This part swings a wafer chuck 90° out to the operator. Datum: the chuck's centre, y to the rear, swung in.

- The chuck weighs up to 1.4 kg with a 6.35 mm thick mask on it and is 230 mm square. Cones 26.8 mm across hang from it at (-93.5, ±93.5) and (93.5, 93.5). Hose fittings 9 mm across hang at (93.5, -93.5) and (82, -94).
- A lift plate, 190 x 180 mm with corners cut back 32.5 mm, rises through the tray and takes the chuck. It may be 5 mm off centre each way and turned 2.6°.
- The chuck's underside lies 12 mm above the parked lift plate.
- Pivot at (118, -162): a 35 mm flange below, a 35 mm cap above, a 10 mm spigot, two M4 screws at radius 11, at 45° and 225° from x. An 8 mm stop pin stands at (118, -137).
- A rising 8 mm bolt locks the tray at (131, -18). A sensor below needs a 20 x 12 mm steel flag at (135, -38).
- The left edge has two M3 threads for accessories, at y = ±11. Set screws 4 mm long blank them off.
- Moved by one finger, 20 N, at the front left. 40 a year.

The tray is a frame round a hole. I mill it from 8 mm 6061 plate, which leaves 4 mm over the parked lift plate.

The opening is 210 mm wide with corners cut at 45°. Off centre and turned, the lift plate reaches about 102.5 mm, against 105 mm; at the cut corners less than 1 mm is left. Three 27 mm holes take the cones. The rim between each hole and the opening is only 2 mm; that is the price of passing the lift plate so closely. At the fourth corner the opening grows into a bay for the hoses.

The front bar carries everything to the pivot. Loaded chuck (1.4 kg at 200 mm), finger (20 N at 212 mm) and the tray's own 0.7 kg (at about 120 mm) give about 7800 N mm there. The weakest cut runs along a slanted slot and leaves only about 41 mm of width, so the stress is near 18 MPa; 6061-T6 yields at about 275 MPa.

At the front left a shallow dish, 34 mm across, shows where to push. An ear at the right side has a 9 mm hole for the bolt and room for the flag. The stop pin is pressed in.

CAD program (CadQuery, mm):

```python
"""Tray. A frame for the chuck, and the slotted arm with its finger dish."""

import cadquery as cq

PRESS = 0.02  # interference of pressed seats
STOP_PIN = (8, 30)
LIFT_EAR_X, LIFT_EAR_Y = (93, 141), (-33, -3)  # an ear of the lift, below the tray: it pushes the bolt up, and stays under it wherever the lift plate stands
PIVOT_X, PIVOT_Y = 118, -162
TRAY_T = 8
TRAY_W = 240
TRAY_OPENING = 210
TRAY_EAR_X, TRAY_EAR_Y = (TRAY_W / 2, LIFT_EAR_X[1]), (-54, -6)
TRAY_BOLT = (LIFT_EAR_X[1] - 10, sum(LIFT_EAR_Y) / 2)
BOLT_HOLE = 9
TRAY_STOP_RADIUS = 25
CONE_PITCH = 187
CONE_HOLE = 27
TRAY_CORNER = 45
HOSE_BAY = 109  # the chuck's two hoses hang at the fourth corner, next to the pivot
CONE_POINTS = [(-CONE_PITCH / 2, -CONE_PITCH / 2), (-CONE_PITCH / 2, CONE_PITCH / 2), (CONE_PITCH / 2, CONE_PITCH / 2)]
CAP_SCREW_HOLE = 4.5
GRUB_POINTS = [(-11, 0), (11, 0)]


def prism(corners, height):
    """An outline of corners (x, y, radius), drawn up from the XY plane."""
    solid = cq.Workplane("XY").polyline([c[:2] for c in corners]).close().extrude(height)
    for x, y, radius in corners:
        solid = solid.edges(cq.selectors.NearestToPointSelector((x, y, height / 2))).fillet(radius)
    return solid


half = TRAY_W / 2
tray = prism(
    [(half, half, 45), (-half, half, 45), (-half, -half + 12, 30), (-104, -136, 20), (-112, -228, 12), (-66, -228, 12), (-66, -200, 10),
     (158, -196, 34), (158, -124, 28), (half, -124, 8), (half, TRAY_EAR_Y[0], 8), (TRAY_EAR_X[1], TRAY_EAR_Y[0], 5),
     (TRAY_EAR_X[1], TRAY_EAR_Y[1], 5), (half, TRAY_EAR_Y[1], 8)],
    TRAY_T,
)

# the opening: an octagon with a bay for the hoses
side = TRAY_OPENING / 2
flat = side - TRAY_CORNER
tray = tray.cut(prism(
    [(side, flat, 12), (flat, side, 12), (-flat, side, 12), (-side, flat, 12), (-side, -flat, 12), (-flat, -side, 12), (flat, -side, 12),
     (78, -HOSE_BAY, 12), (HOSE_BAY, -HOSE_BAY, 20), (HOSE_BAY, -78, 12), (side, -flat, 12)],
    TRAY_T,
))

# slots in the arm
slots = (
    cq.Workplane("XY")
    .pushPoints([(-2 + 26 * (k - 3), -162) for k in range(7)])
    .slot2D(54, 9, 58)
    .extrude(TRAY_T)
)
tray = tray.cut(slots)

# finger dish
dish = (
    cq.Workplane("XZ", origin=(-89, -207, TRAY_T))
    .polyline([(0, 0), (0, -2.5), (10, -2.5), (17, 0)])
    .close()
    .revolve(360, (0, 0, 0), (0, 1, 0))
)
tray = tray.cut(dish)

# pivot, its stop pin and its cap's screws
tray = (
    tray.faces(">Z").workplane(origin=(PIVOT_X, PIVOT_Y, TRAY_T))
    .pushPoints([(0, 0)]).hole(10)
    .pushPoints([(0, TRAY_STOP_RADIUS)]).hole(STOP_PIN[0] - PRESS)
    .polarArray(11, 45, 360, 2).hole(CAP_SCREW_HOLE)
)

# cone seats and the bolt in the ear
tray = (
    tray.faces(">Z").workplane(origin=(0, 0, TRAY_T))
    .pushPoints(CONE_POINTS).hole(CONE_HOLE)
    .pushPoints([TRAY_BOLT]).hole(BOLT_HOLE)
)

# blind M3 tapped holes for the set screws: the core hole runs 2 pitches past the thread
grubs = cq.Workplane("YZ", origin=(-half, 0, TRAY_T / 2)).pushPoints(GRUB_POINTS)
tray = tray.cut(grubs.circle(3 / 2).extrude(5)).cut(grubs.circle(2.5 / 2).extrude(6))

result = tray
```
